Two cable sockets on a servo motor are screwed onto cast seats, and the joint under each must keep out dust and hose water (IP65). One gasket should fit both. Measure from the socket's centre.
- Socket flange 39.5 mm square with 3 mm corners, and four M3 screws on a 31 mm square.
- The socket's body, 22 mm across, passes through.
- First seat: a sunk field 41 mm square at its floor, with a round hole of 23.6 mm.
- Second seat: a face 40.6 to 42 mm wide and 40 mm deep, with a cross-shaped opening 34 mm wide and 33 mm deep; its arms are 25 mm wide. At the face's 42 mm end, 20 mm from the centre, a wall stands 2.35 mm above it.
- 0.8 mm of height is allowed between flange and seat.
- Oil mist, up to 80 °C.
- 40,000 a year.

A flat gasket needs no mould. It is cut from 1 mm NBR sheet on a steel-rule die, and NBR stands the oil mist. The screws squeeze it to 0.8 mm, a fifth of its thickness.

The outline is 40.2 mm square with 3 mm corners. That covers the whole flange and still drops into the 41 mm field. On the second seat its edge presses 0.1 mm against the wall, and the rubber gives way.

The second seat decides how much rubber is needed. Its cross reaches 17 mm from the centre and the flange 19.75 mm, so at the sides only a strip of 2.75 mm near the gasket's edge seals there. A narrow ring round the socket's body would hang in the opening.

The window is 23 mm, 0.5 mm clear of the body all round. The four screw holes are 3.1 mm, close on the M3 threads, so the screws hold the gasket in place while the socket is fitted.

The model, in FreeCAD:

```python
"""Socket gasket."""

import FreeCAD as App
import Part
from FreeCAD import Vector

SOCKET_W = 39.5
SOCKET_PITCH = 31
SOCKET_HOLE = 23


def square(pitch, x=0, y=0, rise=None):
    return [(x + i * pitch / 2, y + j * (rise or pitch) / 2) for i, j in ((-1, -1), (1, -1), (1, 1), (-1, 1))]


GASKET_SHEET, GASKET_HOLE = 1, 3.1  # the sheet is squeezed to 0.8
SOCKET_GASKET = (SOCKET_W + 0.7, 3, SOCKET_HOLE)

width, radius, window = SOCKET_GASKET
sheet = Part.makeBox(width, width, GASKET_SHEET, Vector(-width / 2, -width / 2, 0))
corners = [
    e for e in sheet.Edges
    if abs(e.Vertexes[0].X - e.Vertexes[1].X) < 1e-6 and abs(e.Vertexes[0].Y - e.Vertexes[1].Y) < 1e-6
]
sheet = sheet.makeFillet(radius, corners)

holes = [Part.makeCylinder(window / 2, GASKET_SHEET + 2, Vector(0, 0, -1))]
for x, y in square(SOCKET_PITCH):
    holes.append(Part.makeCylinder(GASKET_HOLE / 2, GASKET_SHEET + 2, Vector(x, y, -1)))
gasket = sheet.cut(holes)

result = gasket.Solids[0]
Part.show(result)
```
